- Job: carries the lower end of one vertical crank of a shaking table on an 8 mm base plate.
- Holds two 15 x 35 x 11 mm ball bearings with 6 mm spacers between them.
- Datum: the base's top face. The base has a 44 mm H7 hole with three M5 threads round it on a 56 mm circle.
- Room: the bench is 28 mm below the datum; the crank's turning web is 23 mm above it.
- From below, a 20 mm washer and its screw must reach the shaft's end.
- Load: about 215 N sideways, 59 mm above the datum, turning with the shaft at up to 500 rpm. Along the axis it swings between 350 N up and 500 N down every turn.
- Runs for days at a time, a little warm.
- 4,500 a year.

The axial load reverses every turn, so the bearings must be trapped both ways. I turn the well from aluminium bar with a 3 mm lip below the bearings and a groove for a 35 mm circlip above. The seat between them is 28 mm: two bearings and the spacer.

The force turns with the shaft, so it travels round the outer rings, and these need the tight fit. The seat is 34.97 mm; retaining compound helps, because warm aluminium eases its grip. The lip's 31 mm bore passes the 20 mm washer.

A 43.96 mm spigot centres the well in the base. It hangs 15 mm below the flange, which uses the space over the bench and leaves only 21 mm above the base, 2 mm under the web. The 68 mm flange is 5 mm thick, with three 5.5 mm holes. Seat and spigot are turned in one chucking to stay concentric.

CAD program (build123d, mm):

```python
"""Bearing well. z = 0 is the spigot's lower end; the datum, the base's top face, is at z = 15."""

from build123d import *

CUT = Mode.SUBTRACT
CLEAR = {3: 3.4, 4: 4.5, 5: 5.5, 6: 6.6}
BEARING_D = 35
BEARING_W = 11
SPACER_L = 6
RING_SEAT = BEARING_D - 0.03
HOUSING_D, HOUSING_FLANGE, HOUSING_PCD, LIP, MOUTH = 44, 68, 56, 3, 5
WELL_SPIGOT = 15
WELL_T = 5
WELL_SEAT = 2 * BEARING_W + SPACER_L


def ring(diameter, count, start=0):
    return [Rot(0, 0, start + 360 * k / count) * Pos(diameter / 2, 0) for k in range(count)]


HOUSING_SCREWS = ring(HOUSING_PCD, 3)


def rod(d, z0, z1, mode=Mode.ADD):
    with Locations((0, 0, (z0 + z1) / 2)):
        Cylinder(d / 2, abs(z1 - z0), mode=mode)


def holes(places, d, depth=4):
    with Locations(*places):
        rod(d, -depth, depth, CUT)


seat = WELL_SEAT
spigot = WELL_SPIGOT
flange_t = WELL_T
screw_hole = CLEAR[5]

top = LIP + seat + MOUTH
with BuildPart() as housing:
    rod(HOUSING_D, 0, top)
    rod(HOUSING_D + 1, 0, spigot, CUT)
    rod(HOUSING_D - 0.04, 0, spigot)
    chamfer(housing.edges().sort_by(Axis.Z)[0], 0.5)
    rod(HOUSING_FLANGE, spigot, spigot + flange_t)
    rod(BEARING_D - 4, 0, top, CUT)
    rod(RING_SEAT, LIP, top, CUT)
    chamfer(housing.edges().group_by(Axis.Z)[-1], 0.5)
    rod(37, LIP + seat, LIP + seat + 1.7, CUT)  # groove for a DIN 472 circlip
    holes(HOUSING_SCREWS, screw_hole, top)

result = housing.part
```
